- Encloses the encoder on a motor's rear to IP54 and carries the outlet of its lead. 30,000 a year.
- Datum: the metal face it closes on, 38 mm square, z rearward.
- On that face: a spigot 31.5 mm across and 1.5 mm high with an O-ring of 1 mm cord; M2 threads at (±9.5, ±16); two screw heads, 4.5 mm across, at (15, 15) and (-15, -15), 2 mm proud.
- Inside: parts up to 30.6 mm across, wiring up to z = 19.5.
- Lead outlet on the +x side, centred at z = 13: foot 17.8 mm across, sealed by a face O-ring, two 2.2 mm tapping screws 10 mm either side, 4.4 mm deep.
- A plug of 8.75 x 3.75 mm must pass in there; a crimp sleeve 7.6 mm across must not.
- Space behind the datum: 37 mm.

What lies inside is round and what lies outside is square, and the corners between them are where the screws can go. I mould the cover in PBT-GF30, 37.6 mm square and 22 mm long, with an end 2.2 mm thick. That leaves 19.8 mm for the wiring.

The bore is 31.6 mm on the spigot. A rebate at its mouth, 0.8 mm deep, squeezes the 1 mm cord by a fifth. All four corners are notched, which clears the two proud screw heads.

The cover screws run the full length, outside the O-ring, so they need no seals. Four blind holes core out the thick sections on the other two sides.

Three sides have 1° of draft. The outlet's side has none, because its O-ring needs a flat square to the outlet; a slide in the mould forms it. The window there is 9.6 x 5 mm: the plug passes, while the sleeve is wider than 5 mm and is stopped.

The model, in build123d:

```python
"""Encoder cover. Moulded cover with notched corners; the outlet's face is flat, the others have draft."""

from math import radians, sqrt, tan
from build123d import *

SQUARE = 38
HALF = SQUARE / 2
LEAD_IN = 0.3
FRAME_L = 63
M2_CLEAR = 2.4
TAPPING_PILOT = 1.8
SHIELD_T = 5
NOTCH_XY, NOTCH_R = 15.5, 3.3
SPIGOT_D = 31.5
COVER_Z, COVER_L, COVER_W, COVER_DRAFT, COVER_EDGE_R = FRAME_L + SHIELD_T, 22, 37.6, 1, 0.6
COVER_SCREW_X, COVER_SCREW_Y = 9.5, 16
COVER_SCREWS = [(i * COVER_SCREW_X, j * COVER_SCREW_Y) for i in (-1, 1) for j in (-1, 1)]
COVER_BORE, COVER_END_T = SPIGOT_D + 0.1, 2.2
PLUG_WINDOW_W, PLUG_WINDOW_H = 9.6, 5  # passes the encoder plug and stops the lead's crimp sleeve
CORD_GROOVE_W = 1.2
CORD_GROOVE_DEEP = 0.8
HOOD_Z = 81
HOOD_SCREW_Y = 10
BELOW = (Align.CENTER, Align.CENTER, Align.MAX)
ABOVE = (Align.CENTER, Align.CENTER, Align.MIN)


def slope(angle):
    return tan(radians(angle))


def half_section(*points):
    """A closed outline of (radius, height) points, to be revolved about Z."""
    with BuildSketch(Plane.XZ) as section:
        with BuildLine():
            Polyline(*points, close=True)
        make_face()
    return section.sketch


def side_plane(x, z):
    """A plane on the outlet side: its x runs to the rear, its normal outward."""
    return Plane(origin=(x, 0, z), x_dir=(0, 0, 1), z_dir=(1, 0, 0))


def notch(angle, start, end, draft):
    """A drafted corner notch of the cover, turned to its corner."""
    with BuildPart() as cutter:
        with BuildSketch(Plane.XY.offset(start)):
            with PolarLocations((NOTCH_XY - NOTCH_R + HALF / 2) * sqrt(2), 1, angle, rotate=False):
                RectangleRounded(HALF, HALF, NOTCH_R)
        with BuildSketch(Plane.XY.offset(end)):
            grow = (end - start) * slope(draft)
            with PolarLocations((NOTCH_XY - NOTCH_R + HALF / 2) * sqrt(2), 1, angle, rotate=False):
                RectangleRounded(HALF + 2 * grow, HALF + 2 * grow, NOTCH_R + grow)
        loft(ruled=True)
    return cutter.part


def cover_room():
    """The cover's bore with the O-ring's rebate at its mouth."""
    r, deep = COVER_BORE / 2, COVER_L - COVER_END_T
    floor, corner = r - deep * slope(0.7), 0.6
    return [(SPIGOT_D / 2 + CORD_GROOVE_W, 0), (SPIGOT_D / 2 + CORD_GROOVE_W, CORD_GROOVE_DEEP), (r, CORD_GROOVE_DEEP), (floor, deep - corner), (floor - corner, deep)]


COVER_CORE_OUTS = [((-COVER_SCREW_Y, side * COVER_SCREW_X), 17) for side in (-1, 1)] + [((COVER_SCREW_Y, side * COVER_SCREW_X), 11) for side in (-1, 1)]

half, lean = COVER_W / 2, COVER_L * slope(COVER_DRAFT)
with BuildPart() as cover:
    with BuildSketch():
        Rectangle(COVER_W, COVER_W)
    with BuildSketch(Plane.XY.offset(COVER_L)):
        with Locations((lean / 2, 0)):
            Rectangle(COVER_W - lean, COVER_W - 2 * lean)
    loft(ruled=True)
    for angle in (45, 135, 225, 315):
        add(notch(angle, -1, COVER_L + 1, 0.6), mode=Mode.SUBTRACT)
    fillet([e for e in cover.edges() if e.length > COVER_L - 1 and abs((e % 0).Z) > 0.9 and max(abs(e.center().X), abs(e.center().Y)) > half - 1], COVER_EDGE_R)
    chamfer(cover.faces().sort_by(Axis.Z)[-1].edges(), LEAD_IN)
    revolve(half_section((0, 0), *cover_room(), (0, COVER_L - COVER_END_T)), Axis.Z, mode=Mode.SUBTRACT)
    with Locations(*[(x, y, COVER_L / 2) for x, y in COVER_SCREWS]):
        Cone(M2_CLEAR / 2, M2_CLEAR / 2 - 0.1, COVER_L / 2, align=BELOW, mode=Mode.SUBTRACT)
        Cone(M2_CLEAR / 2 - 0.1, M2_CLEAR / 2, COVER_L / 2, align=ABOVE, mode=Mode.SUBTRACT)
    for place, deep in COVER_CORE_OUTS:
        with Locations(place):
            Cone(M2_CLEAR / 2, M2_CLEAR / 2 - deep * slope(0.6), deep, align=ABOVE, mode=Mode.SUBTRACT)
    with BuildSketch(side_plane(half, HOOD_Z - COVER_Z)):
        RectangleRounded(PLUG_WINDOW_H, PLUG_WINDOW_W, 1)
    extrude(amount=-6, taper=1, mode=Mode.SUBTRACT)
    with Locations(side_plane(half, HOOD_Z - COVER_Z)):
        with GridLocations(0, 2 * HOOD_SCREW_Y, 1, 2):
            Cone(TAPPING_PILOT / 2 - 0.03, TAPPING_PILOT / 2 + 0.03, 5, align=BELOW, mode=Mode.SUBTRACT)

result = cover.part
```
